- Main cross member of a two-disc ridging plough. It carries the hitch frame and both disc legs.
- Datum: the plough's middle. On each side the hitch frame clamps the front and back faces from 202 to 337 mm.
- Outside that, a 260 mm long pair of plates clamps the top and bottom faces. It must slide 150 mm outward and stay fully supported.
- The legs' clamp bolts pass in front and behind, with as little as 102.8 mm between their shanks.
- Four M16 bolts squeeze each leg's plates with 88 kN in total.
- A snag on one disc twists the member by 5.1 kN m.
- End plates, two lugs and a stand bracket are welded on, closing it airtight.
- Outdoor use in wet soil. Overall width limit 1.7 m; low mass matters.
- 300 a year.

The legs need flat, parallel faces to slide on, so this is a square tube in S355, sawn to length. The 101.6 mm stock size is the one that just passes between the clamp bolts.

Length follows from the legs: 337 + 260 + 150 = 747 mm each side, so I cut 1,500 mm.

The clamping sets the 6.35 mm wall. The plates bear near the edge of the flat, about 9 mm inside the side walls. Averaged over 260 mm, that bends the corner to roughly 220 MPa. A 4.76 mm wall worked the same way passes the 355 MPa yield. Between the clamps, the snag's twist adds only 5.1 kN m/(2 × 95.25² × 6.35) = 44 MPa of shear. At the leg it enters through the same edges of the flats, 38.8 mm from the middle: 5.1 kN m/(4 × 38.8 mm) = 33 kN more on two of them, which carry 44 kN already. That takes the corner to about 390 MPa, past yield at its surface but short of the 1.5 × 355 = 530 MPa at which the wall folds. A full snag can therefore leave a slight set under the plates, so the leg's nuts must be retightened after one.

A 4 mm hole at mid-length, in the underside, lets hot air out when the last end plate is welded. The tube has no bolt holes, so the legs can stop anywhere.

The part in CadQuery (millimetres):

```python
"""Toolbar. Its length runs along z from the plough's middle; its underside faces -y."""

import cadquery as cq

VENT = 4  # in closed, welded tubes
BAR, BAR_LENGTH = 101.6, 1500  # 4 inch stock for a 100 mm tube
BAR_WALL, BAR_CORNER = 6.35, 12


def square_tube(side, wall, corner, start, end):
    plane = cq.Workplane("XY", origin=(0, 0, start))
    outer = plane.rect(side, side).extrude(end - start).edges("|Z").fillet(corner)
    inner = (
        plane.rect(side - 2 * wall, side - 2 * wall)
        .extrude(end - start)
        .edges("|Z")
        .fillet(corner - wall)
    )
    return outer.cut(inner)


bar = square_tube(BAR, BAR_WALL, BAR_CORNER, -BAR_LENGTH / 2, BAR_LENGTH / 2)
vent = cq.Workplane("XZ", origin=(0, -BAR / 2, 0)).circle(VENT / 2).extrude(-2 * BAR_WALL)

result = bar.cut(vent)
```
